Please design the pivot pin on which a robot's middle leg swings. Zero is the outer face of the crank arm it is fastened to.
- Crank arm: aluminium, with a boss 5.5 mm across and an M2.5 thread 3.7 mm deep.
- Leg: nylon, with a 3.2 mm reamed hole from 0.8 to 7.9. There the hole opens to 4.2 mm for the head of an M2 x 4 cap screw that keeps the leg on. The leg must stay free to swing, with about 0.3 mm of end play.

The arm carries the pin round at 79 rpm while the leg stays nearly upright, so the pin makes a full turn in the leg each time, greased. A 10 N knock on the foot, 60 mm below, tilts the pin with 0.6 N m. The pin must come out with a key from the outside. Two go into each robot, 60 a year.

A 3.2 mm hole allows a journal of 3.15 mm. The knock then gives 600 / 3.07 = 195 MPa, easy for quenched and tempered 42CrMo4 at 900 MPa yield. The pin is turned.

An M2.5 thread alone should not take that tilt. A root 5.425 mm across and 0.75 mm long therefore bears on the arm's boss, and the thread only has to pull with 600 / 2.7 = 220 N. A relief, 1.9 mm across and 1 mm long, lets the root seat fully. The threaded end is 3.7 mm long and does not come out behind the arm.

The journal ends at 8.2 mm, 0.3 mm beyond the leg's shoulder. The cap screw thus clamps on steel and leaves the leg its play.

A 2 mm hexagon socket, 1.2 mm deep, takes the key, and the screw's M2 thread continues below it to 5.4 mm. Up to 2.8 mm, where the tilt is greatest, the pin stays solid.

The model, in FreeCAD:

```python
"""Middle stud."""

from math import cos, pi, radians, sin
import FreeCAD as App
import Part
from FreeCAD import Vector

PLAY = 0.05  # between faces that turn on each other
RUN = 0.05  # off a shaft that runs in a reamed hole
COAT = 0.025  # what hard anodising takes from a bore
LEAD, EDGE = 0.3, 0.2  # lead-in chamfers and broken edges
PITCH = {2: 0.4, 2.5: 0.45}  # ISO metric coarse
LINK_T = 1.2
JOG = 4.2
ROD_T = 1.5
EYE_D = 5.5
PIN_THREAD = 2.5
PIN_THREAD_L = 3.7
WASHER_T = 0.5
BOSS_H = 9.4
LEG_SCREW = 2
TOP_BOSS_Z = -10.8
HOUSING_OUT = 45
RAIL_T = 3
FLANGE_T = 1
COLLAR_L = 4.4
WEB_T = 2
STUD_D, STUD_HOLE_L, RELIEF_L, SOCKET_DEPTH = 3.2, 5.4, 1, 1.2
RAIL_Y = HOUSING_OUT + FLANGE_T
RAIL_OUT = RAIL_Y + RAIL_T
HUB_Y = RAIL_OUT + COLLAR_L + 2 * PLAY
FRONT_LINK_Y = HUB_Y + PLAY
LAYER = LINK_T + WASHER_T + 2 * PLAY
REAR_LINK_Y = FRONT_LINK_Y + LAYER
WEB_Y = REAR_LINK_Y + LAYER
WEB_FACE_Y = WEB_Y + WEB_T
ROD_Y = WEB_FACE_Y + WASHER_T + 2 * PLAY
RETURN_Y = ROD_Y + ROD_T + WASHER_T + 2 * PLAY
GUIDE_LINK_Y = RAIL_OUT + WASHER_T + PLAY
MID_LEG_Y = GUIDE_LINK_Y + JOG + LAYER - TOP_BOSS_Z
ROD_PIN_D = EYE_D - COAT - RUN
LEG_SEAT = BOSS_H - LEG_SCREW  # a cap screw's head is one diameter high
MIDDLE_STUD_Y = RETURN_Y + PIN_THREAD_L
MIDDLE_STUD_L = MID_LEG_Y + LEG_SEAT - MIDDLE_STUD_Y
MIDDLE_ROOT_L = MID_LEG_Y - PLAY - MIDDLE_STUD_Y


def polar(r, angle, centre=(0, 0)):
    return centre[0] + r * cos(radians(angle)), centre[1] + r * sin(radians(angle))


def hexagon(across, z):
    points = [Vector(*polar(across / 2 / cos(pi / 6), 60 * k), z) for k in range(6)]
    return Part.makePolygon(points + points[:1])


def hex_socket(across, top, depth):
    return Part.Face(hexagon(across, top)).extrude(Vector(0, 0, -depth))


def relief_diameter(thread):
    return round(thread - 1.3 * PITCH[thread], 1)


def threaded_end():
    """The thread of a pin, below its shoulder on z = 0."""
    relief_r = relief_diameter(PIN_THREAD) / 2
    thread_r = PIN_THREAD / 2
    return [
        (0, -PIN_THREAD_L),
        (thread_r - LEAD, -PIN_THREAD_L),
        (thread_r, -PIN_THREAD_L + LEAD),
        (thread_r, -RELIEF_L),
        (relief_r, -RELIEF_L),
        (relief_r, 0),
    ]


length = MIDDLE_STUD_L
root_l = MIDDLE_ROOT_L
root_r = ROD_PIN_D / 2
stud_r = (STUD_D - RUN) / 2

# half section of the pin, as (radius, z)
profile = threaded_end() + [
    (root_r, 0),
    (root_r, root_l - EDGE),
    (root_r - EDGE, root_l),  # a broken edge on the root, toward the leg
    (stud_r, root_l),
    (stud_r, length - LEAD),
    (stud_r - LEAD, length),
    (0, length),
]
points = [Vector(r, 0, z) for r, z in profile]
section = Part.Face(Part.makePolygon(points + points[:1]))
pin = section.revolve(Vector(0, 0, 0), Vector(0, 0, 1), 360)

pin = pin.cut(Part.makeCylinder(LEG_SCREW / 2, STUD_HOLE_L, Vector(0, 0, length - STUD_HOLE_L)))
pin = pin.cut(hex_socket(LEG_SCREW, length, SOCKET_DEPTH))

result = pin
Part.show(result)
```
